This plate ties a drone motor to the clamps on its arm. Positions in mm from the motor's axis, x along the arm.
- Motor above: base 42 mm across, four M3 threads on a 25 mm circle at 45 degrees to x, screwed from below.
- Its turning bell is 60 mm across and starts 10 mm above the plate.
- Clamps below: blocks 8 mm wide and 33 mm long at x = ±26, each with M3 bolts at y = ±13. The bolts come from above and take nuts far below. Once the motor is on, no key reaches their heads.
- The arm tube's top lies 3 mm under the plate.
- Motor leads pass down at x = -15.5 in a 10 mm rubber sleeve.
- Load: 27 N upward and 0.52 N m about the axis in flight, 53 N downward on a hard landing.
- Quantity: 480 a year.

The bolt heads vanish under the bell, so something else must stop them turning when the nuts are tightened. I tap the four clamp holes M3 in the plate and lock the bolts there before the motor goes on. That asks for metal, so the plate is 2 mm 6061-T6, laser-cut, then drilled and tapped in a jig and anodised.

Taken as a beam 52 mm long between the bolts, 53 N gives 690 N mm at the middle. The section there is 44 mm wide less an 11 mm centre hole, so the stress is about 31 MPa, even without the motor's base to stiffen it.

The outline is a 61 x 35 mm rectangle over the clamps, swelling to a 44 mm circle under the motor, with 6 mm fillets where they meet. The motor's screw holes are 3.2 mm. The 10 mm lead hole is repeated on the other side, so the plate fits either way round.

The part in FreeCAD (millimetres):

```python
"""Motor plate. The mount bolts are locked in its threads before the motor covers their heads."""

import math

import FreeCAD as App
import Part
from FreeCAD import Vector

M3_PLATE = 3.2
PLATE_T = 2
CLAMP_X = 26
CLAMP_T = 8
CLAMP_W = 33
CLAMP_BOLT_Y = 13
LEAD_X = -15.5
LEAD_HOLE = 10
MOTOR_PCD = 25  # motor face: 4 x M3 on 25
CARRIER_D = 42
SIDES = (1, -1)


def hole(d, x, y):
    return Part.makeCylinder(d / 2, PLATE_T + 2, Vector(x, y, -1))


def upright_edges(shape):
    return [e for e in shape.Edges if abs(e.CenterOfMass.z - PLATE_T / 2) < 1e-6]


MOUNT_BOLTS = [(sx * CLAMP_X, sy * CLAMP_BOLT_Y) for sx in SIDES for sy in SIDES]
MOTOR_SCREWS = [
    (MOTOR_PCD / 2 * math.cos(math.radians(a)), MOTOR_PCD / 2 * math.sin(math.radians(a)))
    for a in (45, 135, 225, 315)
]


def motor_plate_blank():
    length, width = 2 * CLAMP_X + CLAMP_T + 1, CLAMP_W + 2
    blank = Part.makeBox(length, width, PLATE_T, Vector(-length / 2, -width / 2, 0))
    blank = blank.makeFillet(3, upright_edges(blank))
    blank = blank.fuse(Part.makeCylinder(CARRIER_D / 2 + 1, PLATE_T)).removeSplitter()
    blank = blank.makeFillet(6, [e for e in upright_edges(blank) if 5 < abs(e.CenterOfMass.x) < 20])
    holes = [hole(11, 0, 0)]
    holes += [hole(M3_PLATE, x, y) for x, y in MOTOR_SCREWS]
    holes += [hole(LEAD_HOLE, x, 0) for x in (LEAD_X, -LEAD_X)]
    return blank.cut(holes)


plate = motor_plate_blank()
plate = plate.cut([hole(3, x, y) for x, y in MOUNT_BOLTS])

result = plate
Part.show(result)
```
